A tug's beacon pole folds forward on the outside of its steering head, and this part backs the head's 3 mm wall there. Measure from the pivot. An M10 pivot screw passes the wall and reaches 13 mm beyond its inner face. A spring plunger with an 8 mm pin drops into wall holes 30 mm above or 30 mm ahead, and its tip goes 4 mm past the inner face. A stop pin runs in an arc slot in the wall, 8.5 mm wide at radius 45, from straight above to straight ahead. It ends 0.5 mm short of the inner face. A 50 N shove at the beacon loads the pivot sideways with about 500 N, 17 mm outside the wall. Rain must not get in through any of these openings. Inside the head there is room for 25 mm behind the pivot, 15 below (the floor's bend starts there, and the floor lies at 18), 66 ahead, 69 above and 25 in depth. 1,000 a year.

The wall is too thin to hold the pivot: at a pitch of 1.5 mm it would give an M10 two turns. A 12 mm S235 plate behind it gives eight, and resists the 500 × 0.017 = 8.5 N m that tips the screw.

The same plate shuts the wall's openings. It measures 70 x 68 mm and reaches 54 mm ahead of and above the pivot, nearly 5 mm past the arc slot's outer edge. That leaves a land for a weld along the top, front and rear edges. The lower edge is only 4 mm above the head's floor, and no torch reaches 12 mm into that gap. After painting, the gap is filled from end to end with neutral-cure silicone, which makes the plate tight. The pivot's thread runs right through, and thread lock on the screw seals it.

The plunger's pin must slide, so nothing can seal it that way, and its two holes are therefore blind. They are 10 mm wide, so the wall's closer holes locate the pin and the pad only makes room. They are 5.5 mm deep before the drill's point, for a tip that needs 4.

The plate is laser-cut, then drilled and tapped.

CAD program (FreeCAD, mm):

```python
"""Pole pad. Backs the head's wall at the light pole, and holds its pivot. Welded along three edges and sealed along the lower one, it shuts the plunger's holes and the arc slot against rain.

Drawn from the pivot: x ahead, y up, z toward the wall, which it meets at z = 12.
"""

import FreeCAD as App
import Part
from FreeCAD import Vector

HEAVY = 12
PLUNGER_R = 30
POLE_PAD = (-16, -14, 54, 54)
PLUNGER_HOLES = [(0, PLUNGER_R), (PLUNGER_R, 0)]
PAD_HOLE_D, PAD_HOLE_DEEP = 10, 8.5  # blind, to the drill's point


def blind(x, y, diameter, depth):
    """A drilled hole, with its point, down from the pad's top."""
    down = Vector(0, 0, -1)
    point = 0.3 * diameter
    straight = depth - point
    hole = Part.makeCylinder(diameter / 2, straight, Vector(x, y, HEAVY), down)
    tip = Part.makeCone(diameter / 2, 0, point, Vector(x, y, HEAVY - straight), down)
    return hole.fuse(tip)


x0, y0, x1, y1 = POLE_PAD
pad = Part.makeBox(x1 - x0, y1 - y0, HEAVY, Vector(x0, y0, 0))
pad = pad.makeFillet(5, [e for e in pad.Edges if abs(e.BoundBox.ZLength - HEAVY) < 0.01])
pad = pad.cut(Part.makeCylinder(10 / 2, HEAVY))
for x, y in PLUNGER_HOLES:
    pad = pad.cut(blind(x, y, PAD_HOLE_D, PAD_HOLE_DEEP))

result = pad
Part.show(result)
```
